The fixed foot of a hanging welding robot.

- Datum: the mounting face, on axis 1. Distances count away from that face.
- Above: a steel plate with four M16 threads on a 300 mm square and two 12 mm dowels 154 mm ahead of the axis, 120 mm to either side.
- Below, at 205 mm: a reducer's output, 150 mm in diameter, with nine M10 threads on a 120 mm circle. It is screwed on from inside. Round it turns the reducer's case, 182 mm in diameter from 210 to 244 mm and 222 mm past that.
- A 50 mm cable sleeve passes through the middle and is held from inside by four M5 on a 66 mm circle.
- Behind, 220 mm from the axis: a 160 x 164 mm connector plate, centred at 92 mm, on six M5: 73 mm to either side, at 22, 92 and 162 mm. The cables turn from it into the sleeve.
- A 20 mm stop pin stands 146 mm behind the axis, to be met by the turning arm between 214 and 236 mm. It is 60 mm long, and its free 28 mm carry a polyurethane buffer.
- Also needed: an M10x1 outlet for the reducer's grease, which comes out round the sleeve; inside, an M6 thread for the earth lead and one for the cable clamp; on one side, at 179 mm, a 4 mm hole as axis 1's zero mark.
- Load: 1.8 kN hanging, 2 kN m tilting, 1,225 N m twisting.
- Dusty shop. 200 a year.

Foot, reducer seat and cable room belong in one stiff piece, and a hollow form at 200 a year points to sand casting. I choose ductile iron for its stiffness and because it takes the stop's blows without cracking.

The foot is 342 mm square and 25 mm thick. From it a cone with 11 to 15 mm walls narrows from 141 to 108 mm radius and ends in a 20 mm deck at 205 mm. A plain ring of 108 and 98 mm radius would see only 6 MPa from 2 kN m, so there is ample reserve for opening the cone into the connector box. Nine ribs tie cone and foot together on the other sides. Past the deck a neck runs on to 240 mm and shields the reducer's turning case from dust.

One core forms cone and box, and the casting stands upright in its mould. The open foot lets a long key reach the reducer's and the sleeve's screws. The stop pin stands in a 44 mm boss on the box roof, braced to the neck by a web. Foot, deck and box face carry 3 mm of stock for milling, and the reducer's seat, sunk 3 mm below the deck's rim, carries 6 mm. Round the reducer's seat the deck's rim lies at 208 mm, only 2 mm from the turning case, and a sand casting of this size can be out by as much: left raw, the rim could rub. So it is cast at 211 mm and milled to 208 mm, out to 93 mm radius, 2 mm past the case.

CAD program (CadQuery, mm):

```python
"""Base, drawn standing on its foot: z counts from the mounting face, and points down as the robot hangs; x points ahead."""

import math
import cadquery as cq

WAYS = {"+X": (1, 0, 0), "-X": (-1, 0, 0), "+Y": (0, 1, 0), "-Y": (0, -1, 0), "+Z": (0, 0, 1), "-Z": (0, 0, -1)}
PITCH = {3: 0.5, 4: 0.7, 5: 0.8, 6: 1, 8: 1.25, 10: 1.5, 16: 2, 20: 2.5}  # ISO 261, coarse
CLEAR = {3: 3.4, 4: 4.5, 5: 5.5, 6: 6.6, 8: 9, 10: 11, 16: 18, 20: 22}  # ISO 273, medium, but 18 for M16 instead of 17.5
DRILL_POINT = 140
STOCK = 3  # on cast faces that are machined; twice that on the reducer's seat
DRAFT = 1.2


def facing(way, at=(0, 0, 0)):
    """The plane through a point that looks that way."""
    return cq.Plane(at, (0, 1, 0) if way[1] == "X" else (1, 0, 0), WAYS[way])


def polar(radius, angle):
    return radius * math.cos(math.radians(angle)), radius * math.sin(math.radians(angle))


def ring(d, count, start=0):
    """The points of a bolt circle."""
    return [polar(d / 2, start + 360 * k / count) for k in range(count)]


def corners(a, b):
    """The points of a rectangular pattern."""
    return [(a / 2, b / 2), (-a / 2, b / 2), (-a / 2, -b / 2), (a / 2, -b / 2)]


REDUCER_1_BODY, REDUCER_1_OUTPUT = 182, 150
REDUCER_1_OUT_PCD, REDUCER_1_OUT_COUNT, REDUCER_1_OUT_SCREW = 120, 9, 10
BUFFER_LONG = 28
STOP_PIN_D, STOP_PIN_LONG, STOP_PIN_BOSS = 20, 60, 44
FOOT, FOOT_T, FOOT_R, BOLT_SQUARE = 342, 25, 21, 300
SPOT_FACE = (32, 2)
DOWELS = [(154, 120), (154, -120)]
CONE_R, CONE_TOP_R, CONE_TOP, NECK_R, NECK_TOP, BASE_WALL = 141, 108, 184, 104, 240, 10
BASE_RIBS, RIB_OUT, RIB_TOP = (0, 30, 60, 90, 120, -30, -60, -90, -120), 166, 108
BOX_BACK, BOX_HALF, BOX_TOP, BOX_WINDOW, BOX_MIDDLE, BOX_ROOM = -220, 82, 180, (128, 120), 92, 154
DECK_LOW, DECK = 185, 205
STOP_1 = (-146, 0, 208)
ZERO_PAD_WIDE, ZERO_PAD_OUT, ZERO_PAD_LOW, ZERO_PAD_HIGH = 22, 113, 156, 186
SLEEVE_D, SLEEVE_PCD = 50, 66
OUTLET_1_ANGLE, OUTLET_1_R = 100, 34  # grease leaves reducer 1 round the sleeve, and the deck between two screws


def pad(size, radius):
    """A rectangle with round corners."""
    return cq.Sketch().rect(*size).vertices().fillet(radius)


def turn(points):
    """Revolves (radius, height) points about z; a point's third number is the radius of its corner."""
    ends = [p[:2] for p in points]
    profile = cq.Sketch().polygon(ends + ends[:1])
    for x, y, radius in [p for p in points if len(p) > 2]:
        profile = profile.reset().vertices(cq.selectors.NearestToPointSelector((x, y, 0))).fillet(radius)
    return cq.Workplane("XZ").placeSketch(profile.reset()).revolve(360, (0, 0, 0), (0, 1, 0))


def drilled(face, points, d, depth, mouth=None, point=DRILL_POINT):
    """Blind drilled holes, as solids to cut; mouth is the diameter and depth of a thread or a reamed fit."""
    r = d / 2
    profile = [(0, -depth - r / math.tan(math.radians(point / 2))), (r, -depth)]
    if mouth:
        profile += [(r, -mouth[1]), (mouth[0] / 2, -mouth[1]), (mouth[0] / 2, 0)]
    else:
        profile += [(r, 0)]
    tool = turn(profile + [(0, 0)]).val()
    return cq.Workplane(face).pushPoints(points).eachpoint(lambda at: tool.moved(at), True)


def tapped(face, points, d, depth, pitch=None, beyond=None, point=DRILL_POINT):
    """Blind tapped holes; beyond is how far one is drilled past its thread."""
    pitch = pitch or PITCH[d]
    return drilled(face, points, round(d - pitch, 1), depth + (beyond or 3 * pitch), (d, depth), point)


def cone_r(z):
    return CONE_R - (CONE_R - CONE_TOP_R) * (z - FOOT_T) / (CONE_TOP - FOOT_T)


def base_blank():
    """The base's outside as cast; it is drawn along z from the foot."""
    foot = cq.Workplane(origin=(0, 0, -STOCK)).placeSketch(pad((FOOT, FOOT), FOOT_R)).extrude(FOOT_T + STOCK, taper=DRAFT)
    cone = turn([(0, FOOT_T - 1), (CONE_R + 12, FOOT_T - 1), (CONE_R + 12, FOOT_T), (CONE_R, FOOT_T, 6), (CONE_TOP_R, CONE_TOP, 3),
                 (NECK_R + 1, CONE_TOP + 3), (NECK_R - 0.2, NECK_TOP), (0, NECK_TOP)])

    front, back = -CONE_TOP_R + 40, BOX_BACK - STOCK - 4
    box = (
        cq.Workplane(origin=((back + front) / 2, 0, -STOCK))
        .placeSketch(pad((front - back, 2 * BOX_HALF + 6), 8))
        .extrude(BOX_TOP + STOCK, taper=DRAFT)
    )

    roof = BOX_TOP - 1
    stop_boss = (
        cq.Workplane(origin=(STOP_1[0], STOP_1[1], roof))
        .circle(STOP_PIN_BOSS / 2)
        .extrude(STOP_1[2] + STOCK - roof, taper=DRAFT)
    )
    stop_web = (
        cq.Workplane(origin=((STOP_1[0] - NECK_R) / 2, 0, roof))
        .rect(-STOP_1[0] - NECK_R + 8, STOP_PIN_D + 4)
        .extrude(DECK - BOX_TOP, taper=DRAFT)
    )
    zero_pad = (
        cq.Workplane(origin=(0, 7 - ZERO_PAD_OUT, ZERO_PAD_LOW))
        .placeSketch(pad((ZERO_PAD_WIDE, 14), 2))
        .extrude(ZERO_PAD_HIGH - ZERO_PAD_LOW, taper=DRAFT)
    )
    blank = foot.union(cone).union(box).union(stop_boss).union(stop_web).union(zero_pad)

    inner = cone_r(RIB_TOP) - 6
    rib = (
        cq.Workplane()
        .placeSketch(
            pad((RIB_OUT - inner, 13), 1.5).moved(cq.Location((inner + RIB_OUT) / 2, 0, FOOT_T - 1)),
            pad((5, 8), 1.5).moved(cq.Location(inner + 2.5, 0, RIB_TOP)),
        )
        .loft()
    )
    for angle in BASE_RIBS:
        blank = blank.union(rib.rotate((0, 0, 0), (0, 0, 1), angle))
    return blank


def base_room():
    """The core: under the deck, in the junction box, and through the deck into the neck."""
    low, top = -STOCK - 1, DECK_LOW - STOCK
    room = turn([(0, low), (CONE_R - BASE_WALL, low), (cone_r(top) - BASE_WALL - 1, top, 12), (SLEEVE_D / 2 - STOCK, top), (SLEEVE_D / 2 - STOCK, DECK + 2 * STOCK),
                 (NECK_R - BASE_WALL, DECK + 2 * STOCK, 2), (NECK_R - BASE_WALL + 1, NECK_TOP + 1), (0, NECK_TOP + 1)])
    junction = (
        cq.Workplane("YZ", origin=(BOX_BACK + 16, 0, BOX_MIDDLE))
        .placeSketch(pad((2 * (BOX_HALF - BASE_WALL), BOX_ROOM), 8))
        .extrude(-BOX_BACK - 16 - 60)
    )
    window = cq.Workplane("YZ", origin=(BOX_BACK - 10, 0, BOX_MIDDLE)).placeSketch(pad(BOX_WINDOW, 8)).extrude(30)
    return room.union(junction).union(window)


base = base_blank().cut(base_room())

# the foot and the back of the junction box, machined flat
base = base.intersect(
    cq.Workplane(origin=(BOX_BACK, 0, 0)).box(2 * FOOT, 2 * FOOT, 2 * FOOT, centered=(False, True, False))
)
base = base.cut(cq.Workplane(origin=STOP_1).circle(STOP_PIN_BOSS / 2 + 1).extrude(STOCK + 3))
# the deck's rim, to 2 mm past the reducer's turning case
base = base.cut(cq.Workplane(origin=(0, 0, DECK + STOCK)).circle(REDUCER_1_BODY / 2 + 2).extrude(STOCK + 3))

# the deck's spot face below, and the stepped seat above with its lead-in chamfer
base = base.cut(cq.Workplane(origin=(0, 0, DECK_LOW - STOCK)).circle(142 / 2).extrude(STOCK))
seat_r, lead = REDUCER_1_OUTPUT / 2, 0.5
base = base.cut(
    turn([(0, DECK_LOW), (SLEEVE_D / 2, DECK_LOW), (SLEEVE_D / 2, DECK), (seat_r, DECK), (seat_r, DECK + STOCK - lead),
          (seat_r + lead, DECK + STOCK), (seat_r + lead, DECK + STOCK + 1), (0, DECK + STOCK + 1)])
)

# through holes in the foot and the deck
base = (
    base.copyWorkplane(cq.Workplane(origin=(0, 0, FOOT_T)))
    .pushPoints(corners(BOLT_SQUARE, BOLT_SQUARE))
    .cboreHole(CLEAR[16], *SPOT_FACE)
    .pushPoints(DOWELS)
    .hole(12)
    .copyWorkplane(cq.Workplane(origin=(0, 0, DECK)))
    .pushPoints(ring(REDUCER_1_OUT_PCD, REDUCER_1_OUT_COUNT))
    .hole(CLEAR[REDUCER_1_OUT_SCREW])
)

under_deck = facing("-Z", (0, 0, DECK_LOW))
SLEEVE_HOLES = tapped(under_deck, ring(SLEEVE_PCD, 4, 45), 5, 10)
BOX_HOLES = tapped(facing("-X", (BOX_BACK, 0, BOX_MIDDLE)), corners(146, 140) + [(73, 0), (-73, 0)], 5, 10)
BASE_EARTH = tapped(under_deck, [(-49, 0)], 6, 10)  # masked from the paint
stop_depth = STOP_PIN_LONG - BUFFER_LONG
STOP_1_HOLE = drilled(facing("+Z", STOP_1), [(0, 0)], STOP_PIN_D - 0.5, stop_depth + 0.6, (STOP_PIN_D, stop_depth))
STOP_1_SCREW = (  # it locks the pin, a transition fit
    cq.Workplane(facing("-X", (STOP_1[0] - STOP_PIN_BOSS / 2, 0, STOP_1[2] - 12)))
    .circle(6 / 2)
    .extrude(-((STOP_PIN_BOSS - STOP_PIN_D) / 2 + 1))
)
BASE_CLAMP_HOLE = tapped(facing("-Z", (-115, 0, BOX_MIDDLE + BOX_ROOM / 2)), [(0, 0)], 6, 10)
# a grease way, made with a twist drill and tapped at its mouth for a flush plug DIN 906 M10x1
OUTLET_1 = tapped(
    cq.Plane((*polar(NECK_R + 1, OUTLET_1_ANGLE), (DECK_LOW + DECK) / 2), (0, 0, 1), (*polar(1, OUTLET_1_ANGLE), 0)),
    [(0, 0)], 10, 11, pitch=1, beyond=NECK_R - OUTLET_1_R + 3 - 11, point=118,
)
OUTLET_1_RISER = drilled(facing("+Z", (0, 0, DECK)), [polar(OUTLET_1_R, OUTLET_1_ANGLE)], 6, 8)
# the turning arm's own mark meets it at -90 degrees
BASE_MARK = drilled(facing("-Y", (0, -ZERO_PAD_OUT, ZERO_PAD_HIGH - 7)), [(0, 0)], 4, 4 + 0.6)

for holes in (SLEEVE_HOLES, BOX_HOLES, BASE_EARTH, STOP_1_HOLE, BASE_CLAMP_HOLE, OUTLET_1, BASE_MARK, OUTLET_1_RISER, STOP_1_SCREW):
    base = base.cut(holes)

result = base
```
